The buggy's speed switch has a rotor with two sprung studs that sweep over four brass contacts. Your part holds the contacts, carries the rotor and sits on the deck. The origin is the rotor's axis at the contacts' top face, 6 mm above the deck.

- Contacts: 0.8 mm thick, insulated from each other. On the studs' 13 mm radius, a gap of 0.9 mm parts each short contact from its long one, at 58 degrees; their tails leave at the rear.
- Studs: 5.6 mm, domed, 2.5 N each.
- Rotor: turns on a screw with a 4 mm shoulder, seated 5 mm up, into an M3 nut. It works 49 degrees each way and must stop soon after. Its stud guides are 8.4 mm wide.
- Deck: pilot holes for 2.9 mm screws at x ±17.5, 16.5 mm forward.

It carries 22 A, with warm contacts, switch grease and dust. 20,000 a year.

Four live contacts must stay apart and flat while they warm up. The base is glass-filled PBT, which insulates and holds its size, and it is moulded round the contacts. That saves their screws and leaves nothing to work loose.

A plate 42 x 40 mm covers the brass by 1 mm. Two curved tracks, 6.2 mm wide, lay it bare only where the 5.6 mm studs run. Plastic level with the brass could lift a stud as it crosses from part to full speed, so the base is sunk 0.3 mm in that gap and the dome stays on metal.

A 9 mm post in the middle seats the shoulder screw, and a hexagon pocket from below keeps its nut from turning. Four pegs of 2.4 mm meet the rotor's guides at 52 degrees, 3 degrees past its working throw.

Underneath, the base is hollow up to a 3 mm plate, with a rim and two screw bosses standing on the deck.

The part in FreeCAD (millimetres):

```python
"""Controller base."""

import FreeCAD as App
import Part
from FreeCAD import Vector
from math import cos, pi, radians, sin, tan

DRAFT = 1
CLEAR = 3.2
SIDES = (1, -1)
DECK_TOP = 67


def polar(r, angle, centre=(0, 0)):
    return centre[0] + r * cos(radians(angle)), centre[1] + r * sin(radians(angle))


CONTACT_Z = 73
CONTACT_T = 0.8
CONTACT_COVER = 1
STUD_R = 13
ROTOR_Z = 5.5
WIPER_D = 5.6
WIPER_GUIDE = 4.2
ROTOR_HUB = 0.3
STOP_PEG = 2.4
STEP_GAP_AT, RELIEF_D, RELIEF_DEPTH = 58, 3, 0.3  # the base is sunk in the gap between a step contact and its long one: angle, across, deep
BASE_SCREWS = [(s * 17.5, -16.5) for s in SIDES]
ROTOR_THROW = 52


def rect(width, height, r, z):
    """A rectangle's outline with rounded corners."""
    u, v = width / 2 - r, height / 2 - r
    centres = [(u, v), (-u, v), (-u, -v), (u, -v)]
    edges = []
    for k, centre in enumerate(centres):
        a = 90 * k
        following = centres[(k + 1) % 4]
        edges.append(Part.makeCircle(r, Vector(*centre, z), Vector(0, 0, 1), a, a + 90))
        edges.append(
            Part.makeLine(Vector(*polar(r, a + 90, centre), z), Vector(*polar(r, a + 90, following), z))
        )
    return Part.Wire(edges)


def block(width, height, r, z, h):
    """A rounded block from z, up or down by h, narrowing with the draft."""
    inset = abs(h) * tan(radians(DRAFT))
    end = rect(width - 2 * inset, height - 2 * inset, r - inset, z + h)
    return Part.makeLoft([rect(width, height, r, z), end], True, True)


def drafted_pin(r, u, v, z, h, taper=DRAFT):
    """A round pin from z, up or down by h, narrowing with the taper."""
    direction = Vector(0, 0, 1 if h > 0 else -1)
    return Part.makeCone(r, r - abs(h) * tan(radians(taper)), abs(h), Vector(u, v, z), direction)


def hexagon(flats, z):
    points = [Vector(*polar(flats / 2 / cos(pi / 6), 60 * k), z) for k in range(6)]
    return Part.makePolygon(points + points[:1])


def pair(u, v):
    return [(u, v), (-u, v)]


def blank(points, holes, t):
    """A contact, its top at z = 0, with the corners of its tail rounded."""
    outline = Part.makePolygon([Vector(u, v, 0) for u, v in points + points[:1]])
    body = Part.Face(outline).extrude(Vector(0, 0, -t))
    end = max(v for u, v in points)
    corners = [
        e
        for e in body.Edges
        if abs(e.tangentAt(e.FirstParameter).z) > 0.9 and e.Vertexes[0].Y > end - 0.001
    ]
    body = body.makeFillet(1, corners)
    for u, v in holes:
        body = body.cut(Part.makeCylinder(1.6 / 2, t, Vector(u, v, -t)))
    return body


def sector(r, a0, a1):
    return [polar(r, a0 + (a1 - a0) * k / 12) for k in range(13)]


LONG_CONTACT = sector(STUD_R - 4, 56, -80) + sector(STUD_R + 4, -80, 24.2) + [(15.5, 27), (10.7, 27), (10.7, 15.9)]
STEP_CONTACT = [(2.8, 8.6), (4.3, 8), (8.7, 14.5), (7.6, 17), (7.6, 27), (2.8, 27)]
LONG_TAIL, STEP_TAIL = 13.1, 5.2
CONTACT_HOLES = {"long": [(LONG_TAIL, 16.5), (LONG_TAIL, 24.5)], "step": [(STEP_TAIL, 17.6), (STEP_TAIL, 24.5)]}


def make_long_contact():
    return blank(LONG_CONTACT, CONTACT_HOLES["long"], CONTACT_T)


def make_step_contact():
    return blank(STEP_CONTACT, CONTACT_HOLES["step"], CONTACT_T)


def track(middle):
    """A stud's track, round-ended, about an angle."""
    a0, a1 = middle - ROTOR_THROW - 2, middle + ROTOR_THROW + 2
    r = (WIPER_D + 0.6) / 2
    points = [
        polar(STUD_R + r, a0),
        polar(STUD_R + r, middle),
        polar(STUD_R + r, a1),
        polar(r, a1 + 90, polar(STUD_R, a1)),
        polar(STUD_R - r, a1),
        polar(STUD_R - r, middle),
        polar(STUD_R - r, a0),
        polar(r, a0 - 90, polar(STUD_R, a0)),
        polar(STUD_R + r, a0),
    ]
    points = [Vector(u, v, 0) for u, v in points]
    arcs = [Part.Arc(*points[k : k + 3]).toShape() for k in (0, 2, 4, 6)]
    return Part.Face(Part.Wire(arcs)).extrude(Vector(0, 0, CONTACT_COVER))


ROTOR_SEAT = ROTOR_Z - ROTOR_HUB - 0.2

# Moulded round its four contacts, which lie bare only in the studs' two tracks; four pegs stop the rotor
foot = DECK_TOP - CONTACT_Z
x, y = polar(STUD_R, 90 - ROTOR_THROW, polar(WIPER_GUIDE + STOP_PEG / 2, -ROTOR_THROW))

part = block(42, 40, 3, 0, foot)
part = part.fuse(block(42, 40, 3, 0, CONTACT_COVER))
part = part.cut(block(38, 36, 1.5, foot, -foot - 2))
part = part.fuse(drafted_pin(9 / 2, 0, 0, 0, ROTOR_SEAT))
for u, v in pair(x, y) + pair(x, -y):
    part = part.fuse(drafted_pin(STOP_PEG / 2, u, v, CONTACT_COVER, 3))

nut_depth = ROTOR_SEAT + 0.5
nut_end = 5.8 - 2 * nut_depth * tan(radians(DRAFT))
part = part.cut(Part.makeLoft([hexagon(5.8, -2), hexagon(nut_end, -2 + nut_depth)], True, True))
part = part.cut(Part.makeCylinder(CLEAR / 2, ROTOR_SEAT))
for s in SIDES:
    part = part.cut(track(s * 90))
for u, v in pair(*polar(STUD_R, STEP_GAP_AT)):
    # the stud's dome stays on brass from part to full speed
    part = part.cut(Part.makeCylinder(RELIEF_D / 2, RELIEF_DEPTH, Vector(u, v, -RELIEF_DEPTH)))
for u, v in BASE_SCREWS:
    part = part.fuse(drafted_pin(6.2 / 2, u, v, -2, foot + 2))
for u, v in BASE_SCREWS:
    part = part.cut(drafted_pin(CLEAR / 2, u, v, CONTACT_COVER, foot - CONTACT_COVER, taper=-0.6))
for contact in (make_long_contact(), make_step_contact()):
    part = part.cut(contact).cut(contact.mirror(Vector(0, 0, 0), Vector(1, 0, 0)))

result = part.removeSplitter()
Part.show(result)
```
